A water cannon turns on two alike swivel joints. This part is the inner tube of each: water flows through it while bearings and a worm wheel sit on it. We need 20 a year.

Datum: the gear case's end face, z along the bore. The end at z = -45 is welded to an elbow or flange for 76.1 × 3 mm pipe. Two ball bearings, 85 mm bore and 13 mm wide, occupy z = 4 to 17 and 47 to 60. Between them sits the worm wheel, bore 85.15 mm, driven through an 8 × 7 × 28 mm key centred at z = 32. An O-ring, 79 × 4 mm, runs on an 80 mm land at z = 75 to 80. The outer housing has a shoulder at z = 89, and a bore of 102 mm from z = 60 to 68.

Pressure is 10 bar, and pushes the joint apart. The wheel's torque peaks at 300 Nm. The jet pushes sideways with 1.55 kN at z = 214.

Everything here is round about one axis except the key seat, so the part is turned, and the seat is then milled. It carries water and cannot rely on paint under its seal, hence 304 stainless.

The bore is 70.1 mm, the same as the pipe's, so the flow meets no step. Outside, a 92 mm shoulder stops the first bearing at z = 4. The seat runs at 85.02 mm for a light press. A groove at z = 60 takes a retaining ring, which holds the stack against the pressure's π/4 × 80² × 1 MPa = 5.0 kN. Past it the tube drops to 79.95 mm for the O-ring, and ends at z = 88, 1 mm short of the housing.

The key seat is 4 mm deep and leaves 3.4 mm of wall. At 300 Nm the key pushes with 7.1 kN on 4 × 20 mm, or 88 MPa. In the thin neck the jet's 1.55 kN bends the tube to only about 33 MPa.

CAD program (build123d, mm):

```python
"""Swivel spigot."""

from math import acos, sin, tan
from build123d import *

PIPE_D = 76.1
PIPE_WALL = 3
SWIVEL_NECK = 45
SWIVEL_BEARING = (85, 110, 13)
WORM_Z = 32
CUT = Mode.SUBTRACT


def rounded_path(points, closed=False):
    """Lines through (point, radius) corners, with an arc at each corner that has a radius."""
    corners = []
    for k, (p, radius) in enumerate(points):
        if not radius:
            corners.append((p,))
            continue
        back, on = (points[k - 1][0] - p).normalized(), (points[(k + 1) % len(points)][0] - p).normalized()
        half = acos(back.dot(on)) / 2
        corners.append((p + back * (radius / tan(half)), p + (back + on).normalized() * (radius / sin(half) - radius), p + on * (radius / tan(half))))
    edges = []
    for k, corner in enumerate(corners):
        if len(corner) == 3:
            edges.append(Edge.make_three_point_arc(*corner))
        if closed or k + 1 < len(corners):
            edges.append(Edge.make_line(corner[-1], corners[(k + 1) % len(corners)][0]))
    return Wire(edges)


def outline(*points, on=Plane.XY):
    """A face from corners (x, y) or (x, y, corner radius)."""
    area = sum(a[0] * b[1] - a[1] * b[0] for a, b in zip(points, points[1:] + points[:1]))
    corners = [(on.from_local_coords(p[:2]), p[2] if len(p) > 2 else 0) for p in points[::1 if area > 0 else -1]]
    return Face(rounded_path(corners, closed=True))


def half_section(*points):
    """The section of a round piece from corners (diameter, z) or (diameter, z, chamfer)."""
    flat, corners = [Vector(p[0] / 2, p[1]) for p in points], []
    for k, p in enumerate(points):
        near = (flat[k - 1], flat[(k + 1) % len(flat)])
        corners += [flat[k] + (q - flat[k]).normalized() * p[2] for q in near] if len(p) > 2 else [flat[k]]
    return outline(*[(c.X, c.Y) for c in corners], on=Plane.XZ)


BEARING_1_Z = 4
SWIVEL_CLIP_Z = 60
SEAL_D = 80
KEY_W, KEY_H, KEY_L, KEY_DEPTH = 8, 7, 28, 4
BORE = PIPE_D - 2 * PIPE_WALL

seat, land = SWIVEL_BEARING[0] + 0.02, SEAL_D - 0.05
with BuildPart() as part:
    revolve(half_section((BORE, -SWIVEL_NECK), (PIPE_D, -SWIVEL_NECK), (PIPE_D, -12), (92, -4), (92, BEARING_1_Z), (seat, BEARING_1_Z), (seat, SWIVEL_CLIP_Z),
                         (81.5, SWIVEL_CLIP_Z), (81.5, SWIVEL_CLIP_Z + 3.15), (seat, SWIVEL_CLIP_Z + 3.15), (seat, 67, 1), (land, 67), (land, 88, 1.5), (BORE, 88)), Axis.Z)
    with BuildSketch(Plane.YZ.offset(SWIVEL_BEARING[0] / 2 - KEY_DEPTH)):
        with Locations((0, WORM_Z)):
            SlotOverall(KEY_L, KEY_W, rotation=90)
    extrude(amount=KEY_H, mode=CUT)

result = part.part
```
